- Cushions the end of travel at a robot's shoulder and elbow, between a cast seat and a cast lug that swings against it.
- The shoulder is the worst case: 7800 N m at a radius of 237 mm, which presses 33 kN squarely on the pad.
- It should also soak up a blow of about 450 J.
- The seat is flat iron. There is room for a pad 40 × 48 mm and 18 mm thick.
- At the shoulder the lug covers the pad's whole face, at the elbow all but 5 mm of its length. It must never strike metal fastenings.
- Surroundings: die spray, grease, dust and a warm foundry.
- Pads are replaced on site with hand tools.
- Four to a robot, 1200 a year.

A steel face would pass the blow straight into the castings, so the pad is a tough polyurethane, TPU. It is a plain block, 35 × 44 × 16 mm, sawn from stock and drilled, which needs no mould.

Two M6 screws, 20 mm apart, hold it. Their heads sit in 12 mm counterbores, which leave a net face of 35 × 44 - 2 × 113 = 1314 mm². The 33 kN then presses with 25 MPa. At that pressure a soft TPU of 85 Shore A gives more than half its thickness, which would let the lug onto the screws. The stock is therefore a hard grade, 55 Shore D, which gives less than half.

The counterbores are 12 mm deep and leave a 4 mm web under the heads. A button head is 3.3 mm high, so it lies 8.7 mm below the face. The pad can give half its thickness before the lug could touch a screw. Whether it takes the full 450 J is to be tested. Either end can go outward, as long as the counterbores face the lug.

The model, in FreeCAD:

```python
"""Stop pad, of TPU with 55 Shore D."""

import FreeCAD as App
import Part
from FreeCAD import Vector

CLEARANCE = 6.6  # M6
HEAD = 10 + 1  # M6, ISO7380

STOP_PAD, STOP_WEB = 16, 4

part = Part.makeBox(35, 44, STOP_PAD, Vector(-17.5, -22, -STOP_PAD))

for x, y in [(0, -10), (0, 10)]:
    sunk = Part.makeCylinder((HEAD + 1) / 2, STOP_PAD - STOP_WEB + 1, Vector(x, y, STOP_WEB - STOP_PAD))
    clear = Part.makeCylinder(CLEARANCE / 2, STOP_PAD + 2, Vector(x, y, -STOP_PAD - 1))
    part = part.cut(sunk).cut(clear)

result = part
Part.show(result)
```
